- A hand-turned stem that opens and shuts the water drain of a compressed-air filter, and carries the drain hose.
- Datum: the lower end of the fixed housing it screws into; heights run upwards.
- Housing bore: 8 mm up to 8.1 mm, a cone to 6.2 mm at 9.7 mm, 6.2 mm up to 14 mm, then M6 × 1 to 21.5 mm. Water enters by a 2 mm cross hole at 12.5 mm.
- Seals to use: O-rings 4.5 × 1 and 5.5 × 1.5.
- An M4 lock nut goes on the upper end, inside the bowl, and must stop the stem after three turns of opening.
- A hose fitting, G1/8, screws in from below. Tightening it must not harm the drain.
- Water must leave through the hose only, not over the fingers.
- 1.0 MPa, −5 to 60 °C; 100,000 a year.

All but the grip is round and threaded, so the stem is one piece turned from hexagonal brass bar, with its finger grip included.

The grip is a hexagon, 14 mm across flats and 10.5 mm long. It holds the G1/8 thread, 8.5 mm deep. That leaves a rim 2 mm wide, enough for a 10 × 13.5 mm washer, so the fitting can seal on that or on its thread. It also turns with the stem, so it should swivel. Above the grip a 10 mm shoulder meets the housing. Clockwise tightening ends on this solid stop and not on a seal. Yet a spanner on the fitting still ruins a stem that nothing holds, and a round grip has no flats to hold it by. At 7 N·m, usual for a 1/8 thread that seals on itself, and friction of 0.15, the M6 thread pulls the 4.6 mm neck against the stop with 5.4 kN. That is about 320 MPa, or 440 MPa with the twist, and this brass yields at about 300 MPa. So the grip is a hexagon, and must be held with a second spanner while the fitting is tightened or loosened. That spanner, not the neck, then takes the torque. The drain itself is shut by hand only.

The small O-ring sits at 9.7 to 11.2 mm, in the 6.2 mm seat. Three turns lower it 3 mm, into the 8 mm bore, and water passes. It runs down the necked stem, in by a 2 mm cross hole and out through a 2.5 mm bore to the hose. The larger O-ring, at 3.9 to 5.9 mm, stays in the 8 mm bore throughout and keeps the fingers dry.

The M6 thread ends at 24.5 mm in a shoulder for the lock nut, 3 mm above the housing: exactly the opening stroke.

The model, in build123d:

```python
"""Drain stem. One piece with its hexagonal grip. Unscrewed, it draws the upper O-ring out of the seat; the lower one keeps the water in its bore."""

from build123d import *

G18 = (9.73, 0.907)
G18_DRILL = 8.8
DRAIN_THREAD = (6, 1)
TIP_THREAD = (4, 0.7)
DRAIN_D = 10
GRIP_AF, GRIP_L, GRIP_STEP = 14, 10.5, 1.2  # for a second spanner, which holds the stem while the fitting is turned
HOSE_DEPTH, HOSE_DRILL_DEPTH = 8.5, 9.9  # G1/8 port; its rim takes a 10 x 13.5 washer
DRAIN_L = 21.5
DRAIN_LIFT = 3
DRAIN_PLAY = 0.1
DRAIN_BORE = 8
DRAIN_SEAT = (6.2, 9.7, 14)
STEM_GROOVE, SEAT_GROOVE = (5.6, 3.9, 5.9), (4.6, 9.7, 11.2)  # root, from, to
STEM_LAND_H, DRAIN_NECK, DRAIN_CROSS, DRAIN_WAY = 6.7, (4.6, 11.7, 16.5), (2, 8), (2.5, 9)
TIP_L, TIP_RELIEF = 6, (3, 1.1)
DRAIN_STEM_L = DRAIN_L + DRAIN_LIFT
DRAIN_MOUTH = -GRIP_STEP - GRIP_L
UP = (Align.CENTER, Align.CENTER, Align.MIN)
CUT = Mode.SUBTRACT


def sketch(points, plane=Plane.XZ):
    """A closed outline; a third number rounds that corner."""
    with BuildSketch(plane) as outline:
        Polygon(*[p[:2] for p in points], align=None)
        for x, y, radius in [p for p in points if len(p) == 3]:
            fillet(outline.vertices().sort_by_distance((x, y, 0))[0], radius)
    return outline.sketch


def tube(outside, bore, length):
    with BuildPart() as piece:
        Cylinder(outside / 2, length, align=UP)
        Cylinder(bore / 2, length, align=UP, mode=CUT)
    return piece.part


r, land_r, seat_r, tip_r, top = DRAIN_THREAD[0] / 2, (DRAIN_BORE - DRAIN_PLAY) / 2, (DRAIN_SEAT[0] - DRAIN_PLAY) / 2, TIP_THREAD[0] / 2, DRAIN_STEM_L + TIP_L
with BuildPart() as stem:
    with BuildSketch(Plane.XY.offset(DRAIN_MOUTH)):  # hexagonal grip
        RegularPolygon(GRIP_AF / 2, 6, major_radius=False)
    extrude(amount=GRIP_L)
    revolve(sketch([(0, DRAIN_MOUTH), (GRIP_AF / 2 - 0.1, DRAIN_MOUTH), (GRIP_AF / 2 + 1.3, DRAIN_MOUTH + 0.8), (GRIP_AF / 2 + 1.3, -GRIP_STEP - 0.8),
                    (GRIP_AF / 2 - 0.1, -GRIP_STEP), (0, -GRIP_STEP)]), Axis.Z, mode=Mode.INTERSECT)  # its corners, turned off at both ends
    revolve(sketch([(0, -GRIP_STEP), (DRAIN_D / 2, -GRIP_STEP), (DRAIN_D / 2, 0), (land_r, 0), (land_r, STEM_LAND_H), (seat_r, STEM_LAND_H),
                    (seat_r, SEAT_GROOVE[2]), (r, SEAT_GROOVE[2]), (r, DRAIN_STEM_L - 0.3), (r - 0.3, DRAIN_STEM_L), (tip_r, DRAIN_STEM_L),
                    (tip_r, top - 0.4), (tip_r - 0.4, top), (0, top)]), Axis.Z)
    for root, start, end in (STEM_GROOVE, SEAT_GROOVE, DRAIN_NECK, (TIP_RELIEF[0], DRAIN_STEM_L, DRAIN_STEM_L + TIP_RELIEF[1])):
        with Locations((0, 0, start)):
            add(tube(GRIP_AF, root, end - start), mode=CUT)
    with Locations((0, 0, DRAIN_MOUTH)):  # G1/8 hose port, and the water way
        for d, depth in ((G18[0], HOSE_DEPTH), (G18_DRILL, HOSE_DRILL_DEPTH), (DRAIN_WAY[0], DRAIN_WAY[1] - DRAIN_MOUTH)):
            Cylinder(d / 2, depth, align=UP, mode=CUT)
    with Locations(Plane.YZ * Pos(0, DRAIN_CROSS[1])):
        Cylinder(DRAIN_CROSS[0] / 2, GRIP_AF, mode=CUT)

result = stem.part
```
